- A link in a robot arm's parallelogram. It pushes and pulls between two pins, and its length has to equal the arm's.
- Pin distance: 200 mm.
- At each end: a shielded ball bearing, 6 × 15 × 5 mm, clamped on its pin through the inner ring. The bearing's face is 0.7 mm from the neighbour that holds the pin. At one end of one rod the pin comes from the opposite side, and the gap there is 1.5 mm.
- Room between the neighbours' faces: 7.2 mm.
- At one end of travel a 26 mm round hub lies beside the rod. Its centre is 19.1 mm from the line of the pins and 37 mm along from one pin.
- Force: 300 N, either way.
- Moves with every stroke, so light.
- Two per robot, 2,000 a year.

The rod is a strut, so buckling is the first check. A shank of 10 × 6 mm in 6061 has a least second moment of 180 mm⁴ and buckles at π² × 69,000 × 180 / 200² = 3.1 kN, ten times the load.

Width is limited by the hub: 19.1 - 13 - 5 leaves 1.1 mm. A 12 mm shank would leave only 0.1.

The blank is cut from 6 mm plate, and both eyes are bored in one setting on the mill, which holds the 200 mm. Each seat is 15.02 mm across and 5 deep, so the bearing lies flush and is bonded. Below it a lip of 1 mm with a 13 mm hole keeps the bearing from going through and stays clear of the inner ring.

The eyes have 10 mm radius, which leaves 2.5 mm of wall round the bearing. Large fillets lead into the shank.

CAD program (CadQuery, mm):

```python
"""Upper rod."""

import cadquery as cq

UPPER_LENGTH = 200
O = (0, 0)
THICK = 6
LEAD = 0.3  # lead-in chamfer
BOND = 0.02  # play in a ball bearing's seat, filled with retaining compound
ROD_BEARING = (6, 15, 5, 0, 0)  # 696ZZ
ROD_SEAT = ROD_BEARING[1] + BOND
EYE_R = 10
ROD_LIP = 13
ROD_WIDE = 10

length = UPPER_LENGTH
wide = ROD_WIDE
eyes = [O, (length, 0)]

bar = cq.Workplane("XY").center(length / 2, 0).rect(length, wide).extrude(-THICK)
link = (
    cq.Workplane("XY")
    .pushPoints(eyes)
    .circle(EYE_R)
    .extrude(-THICK)
    .union(bar)
    # the corners between the eyes and the bar
    .edges("|Z")
    .edges(cq.selectors.BoxSelector((0, -wide, -THICK), (length, wide, 0)))
    .fillet(EYE_R)
)

# bearing seats, each with a lip below and a lead-in above
link = (
    link.faces(">Z")
    .workplane(origin=(0, 0, 0))
    .pushPoints(eyes)
    .cboreHole(ROD_LIP, ROD_SEAT, ROD_BEARING[2])
    .faces(">Z")
    .edges("%CIRCLE")
    .edges(cq.selectors.RadiusNthSelector(0))
    .chamfer(LEAD)
)

result = link
```
